A tension roller presses on the outer of two toothed belts in a robot's wrist. It must stand off the casting, in line with its belt.

- Casting: a milled face 22 mm across, with an M8 thread 12 mm deep in its middle.
- Roller: its hub's back face must lie 42 mm above that face. One M8 x 70 screw runs through the hub, which is 18 mm thick under the head, and holds everything.
- The belt's pull of about 650 N bends by 15° over the roller, so it pushes sideways with up to 200 N, 54 mm above the casting.
- Another roller turns close by. From 16 to 40 mm high, nothing may stand more than 13 mm from the screw's axis.
- The hub is turned to set the tension, then clamped.
- 300 pieces a year.

The sideways push tries to tip the roller: 200 N x 54 mm = 10.8 N m. What resists it is the screw's clamping force over the foot's radius, so the foot should be as wide as the room allows.

I take 20 mm outside. It stands fully on the 22 mm face and clears the other roller by 3 mm. With 16 kN in the screw and 9.5 mm of foot radius inside the chamfer, the joint starts to open at 16,000 x (9.5² + 5²) / (4 x 9.5) = 48,500 N mm, or 49 N m.

The piece is a plain C45 sleeve, turned, 42 mm long, with a 9 mm bore for the M8 screw. Both ends are faced square in the lathe, because a tilted end would steer the belt off its pulley. All edges, the bore's too, have 0.5 mm chamfers. The screw passes 18 + 42 = 60 mm and has 10 mm left for the thread.

The part in CadQuery (millimetres):

```python
"""Long roller spacer."""

import cadquery as cq

M8_CLEAR = 9
BELT_FLOOR = -118
J6_BELT_Y = -160
SPACER_LENGTH = BELT_FLOOR + 2 - J6_BELT_Y - 2

result = (
    cq.Workplane("XY")
    .circle(20 / 2)
    .circle(M8_CLEAR / 2)
    .extrude(SPACER_LENGTH)
    .edges("%CIRCLE")
    .chamfer(0.5)
)
```
